The back and both sides of a wall-mounted 600 V switch box, 224 mm wide, 419 high and 122 deep, are to be one part that keeps out dust and rain and carries the unit, which may weigh 12 kg in all. Measured from the box's outer left, bottom and back faces, the top wall's underside is at 417.5, its flanges lap the sides outside down to 401 with a 1.5 mm inner bend radius, the bottom wall's flanges lap inside up to 18, and a 14 mm wide foam gasket on the door closes the front. The right side passes a 16 mm shaft at depth 39, height 257, an 8 mm spindle at 53, 295 and two 4.8 mm screws at depth 18, heights 202 and 302; hinges sit on the left side, latches on the right, and 3,000 are made a year.

Rain and dust get in at seams, so back and sides are one sheet: the two long rear corners are bends and need no weld. At 3,000 a year, laser cutting and three brake bends do this without dedicated tools. DC01 bends and welds easily, and powder coat keeps rust off.

The sheet is 1.5 mm thick. It covers about 0.19 m², so each further 0.5 mm would add about 0.8 kg to a unit limited to 12 kg.

The sides stop at 416 mm to clear the inner radius of the top wall's bends. Between them the back runs on to 417.5 and meets the top wall, but only from 6 mm inside each outer side face: unwelded, a slot 6 mm wide and 1.5 mm high would stay open into the box at each top rear corner. So both slots are filled with MIG weld, and the butted edge between them is welded along its whole length, all from behind. The bead is ground flush before the upper wall bracket, which covers most of it, is welded on; coating follows. The left side ends in a 7 mm inward lip, a flat land for the gasket; the right side ends in a plain edge.

Shaft and spindle holes are 16.5 and 8.5 mm, 0.25 mm clear all round, which leaves wall close to each spindle for a seal to press on. The screw holes are 5.5 mm.

CAD program (OpenSCAD, mm):

```openscad
// Wrapper, lying on its back: x from the left face, y up from the bottom, z from the back toward the door.

$fn = 96;

WIDTH = 224;
DEPTH = 122;
HEIGHT = 419;
SHEET = 1.5;
RIM = 7;
CORNER = 2 * SHEET;  // outside radius of the bends
AXIS_DEPTH = 39;
AXIS_Z = 257;
CASE_SCREWS = [[-21, 45], [-21, -55]];
SHAFT_D = 16;
HOOK_AT = [14, 38];
OVERRIDE_D = 8;

top = HEIGHT - CORNER;
eps = 0.01;

function arc(centre, r, start, end, n = $fn / 4) =
    [for (i = [0:n]) let (a = start + (end - start) * i / n) centre + r * [cos(a), sin(a)]];

// The bent sheet, seen along the bends
module section() {
    rim_bend = [CORNER, DEPTH - CORNER];
    left_bend = [CORNER, CORNER];
    right_bend = [WIDTH - CORNER, CORNER];
    polygon(concat(
        [[RIM, DEPTH]],
        arc(rim_bend, CORNER, 90, 180),
        arc(left_bend, CORNER, 180, 270),
        arc(right_bend, CORNER, 270, 360),
        [[WIDTH, DEPTH], [WIDTH - SHEET, DEPTH]],
        arc(right_bend, SHEET, 360, 270),
        arc(left_bend, SHEET, 270, 180),
        arc(rim_bend, SHEET, 180, 90),
        [[RIM, DEPTH - SHEET]]
    ));
}

// A hole through the right wall, placed from the shaft by [depth, height]
module wall_hole(at, r) {
    translate([WIDTH - SHEET - eps, AXIS_Z + at[1], AXIS_DEPTH + at[0]])
        rotate([0, 90, 0])
            cylinder(r = r, h = SHEET + 2 * eps);
}

difference() {
    union() {
        translate([0, top, 0])
            rotate([90, 0, 0])
                linear_extrude(top)
                    section();
        // meets the top wall; the slot left at each end is filled with weld
        translate([2 * CORNER, top - eps, 0])
            cube([WIDTH - 4 * CORNER, HEIGHT - SHEET - top + eps, SHEET]);
    }
    // shaft and screw holes
    wall_hole([0, 0], SHAFT_D / 2 + 0.25);
    wall_hole(HOOK_AT, OVERRIDE_D / 2 + 0.25);
    for (at = CASE_SCREWS)
        wall_hole(at, 2.75);
}
```
